Design the housing that joins the two halves of a sealed rotary drive for a rover's wheels and steering. Heights run from the output face toward the motor. The front housing has an 86 mm bore and ends at 27.5 mm in a 104 mm flange, with twelve M3 threads on a 97 mm circle. In that bore lies a roller bearing with a split outer ring, which ends at 18 mm and must be clamped by this piece. An 80 mm nut turns inside, up to 23.5 mm.

The gear's fixed ring, 70 mm across, seats at 32.3 mm with twelve M3 screws on a 62 mm circle; the turning cup within needs 52 mm. Behind the ring a motor plate enters the same 70 mm bore. At 59 mm the drive bolts to a part with a 74 mm bore, at least 2.5 mm deep, and six M4 on an 82 mm circle. That joint bears 70 N m of torque and 180 N m of bending, in blown sand. 24 a year.

Everything here is round and must run true, so the piece is turned from 6061-T6 bar in two chuckings and then drilled. It is anodised black.

The front spigot, 85.99 mm in the 86 mm bore, reaches down to the bearing at 18 mm. The flange starts at 28 mm, 0.5 mm short of its mate, so the twelve screws really squeeze the split ring. An 81 mm bore inside the spigot clears the nut, and an O-ring groove round it keeps sand out.

Between 26 and 32.3 mm stands a web with a 53 mm hole for the cup. It seats the gear's fixed ring, and its 6.3 mm take the M3 threads. The 70 mm bore behind centres ring and motor plate alike.

The body is 90 mm outside. Its 10 mm wall is there for the M4 threads, as 180 N m bends it with only 4 MPa. The same moment pulls the worst screw with 4 × 180 / (6 × 0.082) = 1.5 kN. A 2 mm high spigot centres the drive on its mount.

CAD program (build123d, mm):

```python
"""Gear housing."""

import math
from typing import NamedTuple
from build123d import *

FIT, REGISTER, LEAD_IN = 0.04, 0.01, 0.5  # least play of a spigot, and of one that centres a gear; chamfer at seats and spigots
PITCH = {3: 0.5, 4: 0.7, 5: 0.8, 6: 1, 8: 1.25, 16: 1.5}  # ISO 261
CLEAR = {3: 3.4, 4: 4.5, 5: 5.5, 6: 6.6, 8: 9}  # ISO 273, medium


class GearSet(NamedTuple):
    """A strain wave cup set, and where it lies in its unit."""
    spline_d: float
    spline_w: float
    spline_pcd: float
    spline_screws: int
    spline_screw: int
    spline_start: float
    tooth_d: float
    cup_room: float
    boss_d: float
    boss_h: float
    boss_bore: float
    boss_pcd: float
    boss_screw: int
    retainer_t: float
    cam_hub_d: float
    cam_hub_h: float
    shaft_d: float
    key_w: float  # DIN 6885
    key_h: float
    cup_z: float
    spline_z: float
    motor_z: float


SET_20 = GearSet(  # wheels and steering
    spline_d=70, spline_w=7.5, spline_pcd=62, spline_screws=12, spline_screw=3, spline_start=15, tooth_d=50.8, cup_room=52,
    boss_d=32, boss_h=4.3, boss_bore=16, boss_pcd=24, boss_screw=5, retainer_t=2,
    cam_hub_d=20.9, cam_hub_h=12.2, shaft_d=9, key_w=3, key_h=1.3, cup_z=11, spline_z=32.3, motor_z=47)
ROLLER_OD = 86
ROLLER_W = 8
ROLLER_Z = 10
ROLLER_TOP, ROLLER_SHOULDER_D = ROLLER_Z + ROLLER_W, 81
FLANGE_D = 104
SPLIT_Z = 28
BAND_Z = 32
BAND_D = 90
BACK_Z = 59
FLANGE_PCD, FLANGE_SCREWS = 97, 12
BACK_SPIGOT_D, BACK_SPIGOT_H, BACK_PCD, BACK_SCREWS, BACK_START = 74, 2, 82, 6, 30
WEB_Z = 26  # underside of the gear housing's floor
GROOVE_W = 2
GROOVE_DEPTH = 1.15
DOWN = (Align.CENTER, Align.CENTER, Align.MAX)


def broken(corners):
    """The outline through corners (r, z); a third number chamfers that corner."""
    points = []
    for before, corner, after in zip(corners[-1:] + corners, corners, corners[1:] + corners[:1]):
        if len(corner) == 2:
            points.append(corner)
            continue
        for other in (before, after):
            share = corner[2] / math.dist(corner[:2], other[:2])
            points.append((corner[0] + (other[0] - corner[0]) * share, corner[1] + (other[1] - corner[1]) * share))
    return points


def half_section(corners):
    """The sketch that a round piece is revolved from."""
    with BuildSketch(Plane.XZ) as section:
        with BuildLine():
            Polyline(*broken(corners), close=True)
        make_face()
    return section.sketch


def band(inner_d, outer_d, z, width):
    """The half section of a plain ring or groove."""
    return [(inner_d / 2, z), (outer_d / 2, z), (outer_d / 2, z + width), (inner_d / 2, z + width)]


def drilled(d, depth):
    """A hole down from each current location."""
    Cylinder(d / 2, depth, align=DOWN, mode=Mode.SUBTRACT)


def tapped(size, depth):
    """A blind thread, with two pitches of core hole under it."""
    drilled(size, depth)
    drilled(size - PITCH[size], depth + 2 * PITCH[size])


def circle(pcd, angles, z=0.0):
    """Places on a bolt circle."""
    return [Pos(pcd / 2 * math.cos(math.radians(a)), pcd / 2 * math.sin(math.radians(a)), z) for a in angles]


def evenly(count, start=0.0):
    return [start + 360 * k / count for k in range(count)]


BACK_ANGLES = evenly(BACK_SCREWS, BACK_START)


def spline_holes(gear, z=0.0):
    return circle(gear.spline_pcd, evenly(gear.spline_screws, gear.spline_start), z)


GEAR_HOUSING_NOSE = [
    (ROLLER_SHOULDER_D / 2, WEB_Z), (ROLLER_SHOULDER_D / 2, ROLLER_TOP), ((ROLLER_OD - REGISTER) / 2, ROLLER_TOP, LEAD_IN), ((ROLLER_OD - REGISTER) / 2, SPLIT_Z),
    (FLANGE_D / 2, SPLIT_Z, LEAD_IN), (FLANGE_D / 2, BAND_Z, LEAD_IN), (BAND_D / 2, BAND_Z)]


def spline_seat(gear):
    return [(gear.spline_d / 2, gear.spline_z), (gear.cup_room / 2 + 0.5, gear.spline_z), (gear.cup_room / 2 + 0.5, WEB_Z)]


GEAR_HOUSING_SECTION = [  # its back face is set in flange sealant
    *GEAR_HOUSING_NOSE, (BAND_D / 2, BACK_Z, LEAD_IN), ((BACK_SPIGOT_D - FIT) / 2, BACK_Z), ((BACK_SPIGOT_D - FIT) / 2, BACK_Z + BACK_SPIGOT_H, LEAD_IN),
    (SET_20.spline_d / 2, BACK_Z + BACK_SPIGOT_H, LEAD_IN), *spline_seat(SET_20)]
GEAR_HOUSING_GROOVE = (ROLLER_OD - 2 * GROOVE_DEPTH, ROLLER_OD, ROLLER_TOP + 4, GROOVE_W)


def turned_gear_housing(section, gear):
    revolve(half_section(section), Axis.Z)
    revolve(half_section(band(*GEAR_HOUSING_GROOVE)), Axis.Z, mode=Mode.SUBTRACT)
    with PolarLocations(FLANGE_PCD / 2, FLANGE_SCREWS):
        Hole(CLEAR[3] / 2)
    with Locations(*spline_holes(gear)):
        Hole(gear.spline_screw / 2)


with BuildPart() as housing:
    turned_gear_housing(GEAR_HOUSING_SECTION, SET_20)
    with Locations(*circle(BACK_PCD, BACK_ANGLES, BACK_Z)):
        tapped(4, 8)

result = housing.part
```
